The rear half of a toy robot's gearbox holds the drive and turns on the pelvis. Origin: waist axis on the seam; x left, y back, z up, mm. The pelvis plate is 1.8 thick, its top at z = -0.3, with a 22.9 hole. Upright on the seam stand a 2.5 shaft at x = 0, a 2.5 pin at x = -14.5, a motor (24 across, 27 long) at x = -28 from z = 22.7, and a 4 mm sliding bolt at x = 21 inside a 36.6 cam wheel at z = 23 to 28. A crown gear, 18.9 across, thrusts upward at z = -1.25. Arm hubs of 7 mm enter the side walls at z = 55, on a shaft along x whose pinion, with 5.4 hubs, sits at x = 21 between two upright racks, 6.8 wide, with their backs at y = -8.5 and 8.5. A spring cup 1.6 thick spans the racks' guides at z = 44.2, on wings 5 wide. A second motor, 20 wide, 15 high and 25 long, lies along y at (-21, 66); its rear face is at y = 12.1, with a 10 mm boss and two tags behind. The front half's screw bosses meet the seam at (-7, 32), (34, 38) and (5, 61.8). Behind, the torso has 4.15 sleeves at (-24, 27) and (28, 61), a wall at y = 20.7 from z = 14.8 up, and a pressed-in nut at (-10, 10.5) whose face is at y = 33.8. The battery door's M2.5 screw runs through this nut and ends at y = 31.6. Torque is 0.25 N m; 60,000 a year.

Splitting the box through all the upright axes lets the whole train be laid into this half and closed in. It is ABS, injection moulded with 1.5 mm walls, and leaves its tool along y.

Below the box hangs half a drum. Its 22.6 mm neck turns in the pelvis hole, and flanges of 28 mm above and below the plate hold the torso on. A shoulder inside the drum takes the crown gear's thrust and so keeps it in mesh.

A shelf 1.4 mm thick at z = 22.7 carries motor and cam wheel and steadies the shaft. The box is 14.5 mm deep, less than the cam wheel's radius, so a window lets the rim through and the box stays clear of the torso's wall.

Two 4 mm pegs locate the box in the torso's sleeves. A hollow post ends at y = 33, 0.8 mm from the nut, so the nut cannot be pushed out of its pocket. Its 3 mm bore takes the screw's end.

The model, in build123d:

```python
"""Gearbox back."""

import cmath
import functools
import math
from build123d import *

FRONT = Plane.XZ  # outlines in x and z, heights toward the front
SIDE = Plane.YZ  # outlines in y and z, heights toward the robot's left
PLAN = Plane.XY
THIN_WALL = 1.5
DRAFT = 1.0
RIB_DRAFT = 0.65
BORE_DRAFT = 0.56
CORNER_R = 0.7  # inside corners of the pieces that take knocks
BOSS_D, PILOT_D = 5.4, 2.0
WELL_D, WELL_BORE, WELL_FLOOR = 8.4, 5.6, 1.6
SHOULDER_Z = 55  # from the waist
PACK_Y = 38
DOOR_SCREW = (-10, 10.5)
NUT_T = 2
NUT_Y = PACK_Y - 2.2
NUT_POST_Y, NUT_POST_BORE = NUT_Y - NUT_T - 0.8, 3
GEARBOX_OUTLINE = [(-28.9, 5.3, 2.2), (27, 5.3, 2.2), (27, 21.2, 0.7), (42, 21.2, 2.2), (42, 61, 2.2), (32.4, 69, 2.2), (-9.2, 69, 0.7), (-9.2, 75.9, 2.2), (-33.2, 75.9, 2.2), (-33.2, 61, 0.7), (-42, 61, 2.2), (-42, 21.2, 2.2), (-33, 21.2, 0.7), (-33, 12.6, 2.2), (-28.9, 12.6, 0.7)]
GEARBOX_HALF = 14.5
FLOOR_Z, SHELF_Z = 6.8, 22.7  # their upper faces
GEARBOX_SCREWS = [(-7, 32), (34, 38), (5, 61.8)]
GEARBOX_PEGS = [(-24, 27), (28, 61)]
MODULE = 0.5
MOTOR_TEETH = 8
WHEEL_TEETH = 46
PINION_TEETH = 12
CAM_TEETH = 72
PIN_X = -MODULE * (WHEEL_TEETH + PINION_TEETH) / 2
MOTOR_X = PIN_X - MODULE * (WHEEL_TEETH + MOTOR_TEETH) / 2
BOLT_X = MODULE * (CAM_TEETH + PINION_TEETH) / 2
GEAR_Z = 7.1
FAST_WHEEL_T = 1.7
HUB_RISE = 0.2
GEAR_GAP = 0.55  # over each wheel, for its gate's scar
OUTPUT_T = 6.7  # the last stage carries the full torque and is the widest
SECOND_GEAR_Z = GEAR_Z + OUTPUT_T + HUB_RISE
GEAR_STEP = FAST_WHEEL_T + GEAR_GAP
COMPOUND_L = 2 * GEAR_STEP - HUB_RISE / 2
SHAFT_D = 2.5
BOLT_D = 4
CAM_HUB_D = 8
CAM_RIM = 5.4
RACK_HALF = 3.4
RACK_BACK = 8.5
PINION_HUB_D = 5.4
GUIDE_RIB = (RACK_HALF + 0.3, RACK_HALF + 1.7)
CUP_Z = 44.2
CUP_T = 1.6
WING_HALF = 2.5
DRUM_R, DRUM_BORE_R, DRUM_FLANGE_R = 11.3, 9.55, 14
CROWN_Z = -6.75
CROWN_RIM = 5.5
THRUST_BORE_R = 8
GEAR_PIN_Z, GEAR_PIN_L = 4.2, 20
MOTOR_D = 24
MOTOR_L = 27
HUB_STEM_D = 7
ROTOR_MOTOR_AT, ROTOR_MOTOR_H = (-21, 66), 12.9


def tan(angle):
    return math.tan(math.radians(angle))


def polar(radius, angle):
    return radius * math.cos(math.radians(angle)), radius * math.sin(math.radians(angle))


def rect(u0, u1, v0, v1, radius=0):
    return [(u0, v0, radius), (u1, v0, radius), (u1, v1, radius), (u0, v1, radius)]


def corners(points, inset=0.0):
    """The corners of an outline moved in by inset, with radii that fit their sides."""
    ring = [complex(*p[:2]) for p in points]
    turn = math.copysign(1, sum((a.conjugate() * b).imag for a, b in zip(ring, ring[1:] + ring[:1])))
    out = []
    for point, before, here, after in zip(points, ring[-1:] + ring, ring, ring[1:] + ring[:1]):
        a, b = here - before, after - here
        bend = cmath.phase(b / a)
        moved = here + 1j * (a / abs(a) + b / abs(b)) * turn * inset / (1 + math.cos(bend))
        radius = min(point[2], 0.49 * min(abs(a), abs(b)) / math.tan(abs(bend) / 2)) if point[2:] and point[2] else 0
        out.append((moved.real, moved.imag, radius and max(radius - inset * turn * math.copysign(1, bend), 0.15)))
    return out


def sides(points, place):
    """The lines and arcs round a list of corners; place turns (u, v) into a point."""
    ring, turns = [complex(*p[:2]) for p in points], []
    for point, before, here, after in zip(points, ring[-1:] + ring, ring, ring[1:] + ring[:1]):
        a, b, radius = (here - before) / abs(here - before), (after - here) / abs(after - here), point[2]
        half_bend = abs(cmath.phase(b / a)) / 2
        lead = radius * math.tan(half_bend)
        spots = [here - a * lead, here + (b - a) / abs(b - a) * radius * (1 / math.cos(half_bend) - 1), here + b * lead] if radius else [here]
        turns.append([place(s.real, s.imag) for s in spots])
    edges = []
    for turn, following in zip(turns, turns[1:] + turns[:1]):
        edges += [Edge.make_three_point_arc(*turn)] if turn[1:] else []
        edges.append(Edge.make_line(turn[-1], following[0]))
    return edges


def flank(a, b, on):
    """The plane or cone between two edges of a drafted outline."""
    if a.geom_type == GeomType.LINE:
        return Face(Wire.make_polygon([a @ 0, a @ 1, b @ 1, b @ 0]))
    if (b.arc_center - a.arc_center).cross(on.z_dir).length > 1e-6:
        return Face.make_surface_from_curves(a, b)
    return Face.revolve(Edge.make_line(a @ 0, b @ 0), math.degrees(a.length / a.radius), Axis(a.arc_center, (a @ 0 - a.arc_center).cross(a % 0)))


def stack(points, levels, on=PLAN):
    """An outline carried through levels (height, inset)."""
    rings = [sides(corners(points, inset), lambda u, v: on.from_local_coords((u, v, h))) for h, inset in levels]
    flanks = [flank(a, b, on) for lower, upper in zip(rings, rings[1:]) for a, b in zip(lower, upper)]
    return Solid(Shell([Face(Wire(rings[0])), Face(Wire(rings[-1])), *flanks]))


def pad(points, h0, h1, on=PLAN, draft=DRAFT, inset=0.0, edge=0.0, past=0.0):
    """An outline, true at h0, extruded with draft to h1, where edge chamfers it; it runs on behind h0 by past."""
    way, rise = math.copysign(1, h1 - h0), abs(h1 - h0) - edge
    levels = [(h0 - way * past, inset - past * tan(draft)), (h0 + way * rise, inset + rise * tan(draft))]
    if not draft and not edge:
        return Solid.extrude(Face(Wire(sides(corners(points, inset), lambda u, v: on.from_local_coords((u, v, levels[0][0]))))), on.z_dir * (h1 - levels[0][0]))
    return stack(points, levels + [(h1, levels[1][1] + edge)] * bool(edge), on)


def turned(profile, on=PLAN, at=(0, 0), inset=0.0, start=0, angle=360):
    """A profile (radius, height) revolved about the normal of a plane."""
    points = [(r if given[0] else 0, h, radius) for given, (r, h, radius) in zip(profile, corners(profile, inset))]
    face = Face(Wire(sides(points, lambda r, h: on.from_local_coords((at[0] + polar(r, start)[0], at[1] + polar(r, start)[1], h)))))
    return Solid.revolve(face, angle, Axis(on.from_local_coords((*at, 0)), on.z_dir))


def peg(at, d, h0, h1, on=PLAN, draft=DRAFT, edge=0.0, bore=0.0):
    """A round peg or tube, d across at h0, drafted toward h1, where edge rounds it."""
    return turned([(bore / 2, h0), (d / 2, h0), (d / 2 - abs(h1 - h0) * tan(draft), h1, edge), (bore / 2, h1)], on, at, start=37)


def hole(at, d, h0, h1, on=PLAN):
    return peg(at, d, h0, h1, on, draft=0)


def block(x0, x1, y0, y1, z0, z1):
    return pad(rect(x0, x1, y0, y1), z0, z1, draft=0)


def half_space(side, on):
    return pad(rect(-400, 400, -400, 400), 0, side * 400, on, 0)


def edges_at(shape, h, on=PLAN):
    """The edges of the flat faces that lie at a height."""
    return [edge for face in shape.faces().filter_by(on) if abs(on.to_local_coords(face.center()).Z - h) < 0.01 for edge in face.edges()]


def common(a, b):
    return a.solid().intersect(b.solid()).solid()


def united(first, *others, less=()):
    with BuildPart() as part:
        add(first)
        for other in others:
            add(other)
        for other in less:
            add(other, mode=Mode.SUBTRACT)
    return part.part


def boss(at, meet, side, on, d=BOSS_D, pilot=PILOT_D, length=45):
    """A round post that thickens from meet to its foot, cored along its whole length."""
    foot, mouth = meet + side * length, pilot / 2 + 0.05
    return turned([(mouth, meet), (d / 2, meet), (d / 2 + length * tan(RIB_DRAFT), foot), (mouth - length * tan(BORE_DRAFT), foot)], on, at, start=37)


def well_bore(at, meet, side, on):
    floor, mouth, seat = meet + side * WELL_FLOOR, meet + side * 60, BOSS_D / 2 + 0.08
    return turned([(0, meet - side * 1.3), (seat + 0.15, meet - side * 1.3), (seat, meet), (1.4, meet), (1.4, floor), (WELL_BORE / 2, floor), (WELL_BORE / 2 + 60 * tan(RIB_DRAFT), mouth), (0, mouth)], on, at, start=37)


def bulge(points, height, side, on, wall, draft=DRAFT, edge=0.0):
    """A pad that rises from the parting; with a wall, the room inside it."""
    return pad(points, 0, side * (height - wall), on, draft, wall, edge and max(edge - 0.6 * wall, 0.2), past=1.5 * (wall > 0))


@functools.cache
def gearbox_body(side, wall=0.0):
    drum = turned([(0, -4.7), (DRUM_FLANGE_R, -3.9), (DRUM_FLANGE_R, -2.6), (DRUM_R, -2.35), (DRUM_R, -0.25), (DRUM_FLANGE_R, 0), (DRUM_FLANGE_R, 2.2), (DRUM_R + 0.2, 2.6), (DRUM_R + 0.2, 6), (0, 6)], inset=wall, start=90 * side)
    case = bulge(GEARBOX_OUTLINE, GEARBOX_HALF, side, FRONT, wall, RIB_DRAFT)
    case = case.fillet(max(THIN_WALL + 0.4 - wall, CORNER_R), edges_at(case, side * (GEARBOX_HALF - wall), FRONT))
    return case if wall > 1 else united(case, drum if wall else common(drum, half_space(side, FRONT)))


def shelf(x0, x1, z0, z1, side):
    """A level rib across a gearbox half, with a radius at its root."""
    floor = GEARBOX_HALF - THIN_WALL
    lean = floor * tan(RIB_DRAFT)
    flank = lambda z, way: [(0, z), (-side * floor, z + way * lean, CORNER_R), (-side * floor, z + way * 1.8), (-side * (floor + 0.4), z + way * 1.8)]
    return common(pad(flank(z0, -1) + flank(z1, 1)[::-1], x0 - 1, x1 + 1, SIDE, 0), pad(rect(x0, x1, z0 - 3, z1 + 3), 0, side * GEARBOX_HALF, FRONT, -RIB_DRAFT))


def hub_bearings():
    return [hole((0, SHOULDER_Z), HUB_STEM_D + 0.2, s * 39, s * 45, SIDE) for s in (1, -1)]


def gearbox_half(side):
    (motor_x, motor_z), thrust = ROTOR_MOTOR_AT, CROWN_Z + CROWN_RIM + 0.04
    across = lambda x0, x1, z0, z1: pad(rect(x0, x1, z0, z1), 0, side * (GEARBOX_HALF - 1), FRONT, -RIB_DRAFT)
    with BuildPart() as part:
        add(gearbox_body(side))
        add(gearbox_body(side, THIN_WALL), mode=Mode.SUBTRACT)
        add([shelf(-32.3, 26.3, SHELF_Z - 1.45, SHELF_Z - 0.05, side), across(1.45, 2.75, SECOND_GEAR_Z + COMPOUND_L + GEAR_GAP, SHELF_Z - 1)])  # the shelf, and the second gear's end stop
        add([shelf(-41.2, x, z, z + 1.3, side) for x, z in ((PIN_X + 1.5, GEAR_PIN_Z + GEAR_PIN_L + 0.6), (-14.6, 41))] + [across(-41.2, -36.5, SHELF_Z + MOTOR_L + 0.25, SHELF_Z + MOTOR_L + 1.5), across(-19.5, -14.6, SHELF_Z + MOTOR_L + 0.25, SHELF_Z + MOTOR_L + 1.5)])  # main motor's cradle; its lowest rib stops the gear pin
        add(pad([(PIN_X - 2.7, FLOOR_Z - 1), (PIN_X - 2.7, 2.7), (0.4 - DRUM_FLANGE_R, 2.7), (0.4 - DRUM_FLANGE_R, 1.8), (-11, 1.8), (-11, FLOOR_Z - 1)], 0, side * 2.7, FRONT))  # the gear pin's foot
        add([across(motor_x - 7, motor_x + 7, motor_z - 8.9, motor_z - 7.7), across(motor_x + 10.25, motor_x + 11.5, motor_z - 5, motor_z + 3.4)])  # rotor motor's cradle
        add([across(BOLT_X - 7.8, BOLT_X + 5.3, 17, 18.4)] + [across(BOLT_X + s * GUIDE_RIB[0], BOLT_X + s * GUIDE_RIB[1], 33.2, 60) for s in (1, -1)])  # guides of the bolt and the racks
        add([pad(rect(BOLT_X - GUIDE_RIB[0] - 0.5, BOLT_X + GUIDE_RIB[0] + 0.5, z, z + 1.4), side * (RACK_BACK + 0.15), side * (GEARBOX_HALF - 1), FRONT, -RIB_DRAFT) for z in (39.2, SHOULDER_Z - 0.7)])
        add([hole((0, SHOULDER_Z), PINION_HUB_D + 0.3, BOLT_X - 7, BOLT_X + 7, SIDE), block(BOLT_X - 7, BOLT_X + 7, -WING_HALF - 0.1, WING_HALF + 0.1, CUP_Z - 0.1, CUP_Z + CUP_T + 0.05), hole((BOLT_X, 0), CAM_HUB_D + 0.15, 20, SHELF_Z + 1)], mode=Mode.SUBTRACT)
        add(turned([(0, -6), (DRUM_BORE_R, -6), (DRUM_BORE_R, thrust), (THRUST_BORE_R, thrust + 0.1), (THRUST_BORE_R, thrust + 1.3), (DRUM_BORE_R, thrust + 1.5), (DRUM_BORE_R, FLOOR_Z + 0.4), (0, FLOOR_Z + 0.4)], start=37), mode=Mode.SUBTRACT)  # the crown gear's rim bears on this shoulder
        add([hole((0, 0), SHAFT_D + 0.1, 15, SHELF_Z + 1), hole((BOLT_X, 0), BOLT_D + 0.2, 4, 20), hole((PIN_X, 0), SHAFT_D + 0.04, GEAR_PIN_Z - 0.1, SHELF_Z + 1)], mode=Mode.SUBTRACT)
        add([hole((MOTOR_X, 0), 6.3, SHELF_Z - 2, SHELF_Z + 1), hole((MOTOR_X, 0), MOTOR_D + 0.1, SHELF_Z, SHELF_Z + MOTOR_L + 0.05)], mode=Mode.SUBTRACT)
        add(hub_bearings(), mode=Mode.SUBTRACT)
        add(pad(rect(BOLT_X - 14.5, BOLT_X + 14.5, SHELF_Z + 0.1, SHELF_Z + CAM_RIM + 0.4), side * 12, side * 16, FRONT, 0), mode=Mode.SUBTRACT)  # window for the cam wheel's rim
    return part.part


inner = 1 - GEARBOX_HALF
with BuildPart() as part:
    add(gearbox_half(-1))
    add([peg(at, WELL_D, 1.2, inner, FRONT, -RIB_DRAFT) for at in GEARBOX_SCREWS])
    add(peg(ROTOR_MOTOR_AT, 13.5, ROTOR_MOTOR_H - 25.1, inner, FRONT, -DRAFT))
    add([peg(at, 4, inner - 0.5, -GEARBOX_HALF - 4.5, FRONT, edge=0.5) for at in GEARBOX_PEGS])
    add(boss(DOOR_SCREW, -NUT_POST_Y, 1, FRONT, pilot=NUT_POST_BORE, length=NUT_POST_Y + inner - 0.5))  # this post keeps the door's nut in its pocket
    add([well_bore(at, 0, -1, FRONT) for at in GEARBOX_SCREWS], mode=Mode.SUBTRACT)
    add(hole(ROTOR_MOTOR_AT, 10.2, -11, -16, FRONT), mode=Mode.SUBTRACT)
    add(pad(rect(ROTOR_MOTOR_AT[0] - 9, ROTOR_MOTOR_AT[0] + 9, ROTOR_MOTOR_AT[1] - 1.8, ROTOR_MOTOR_AT[1] + 1.8), -11, -16, FRONT, 0), mode=Mode.SUBTRACT)  # for the motor's tags

result = part.part
```
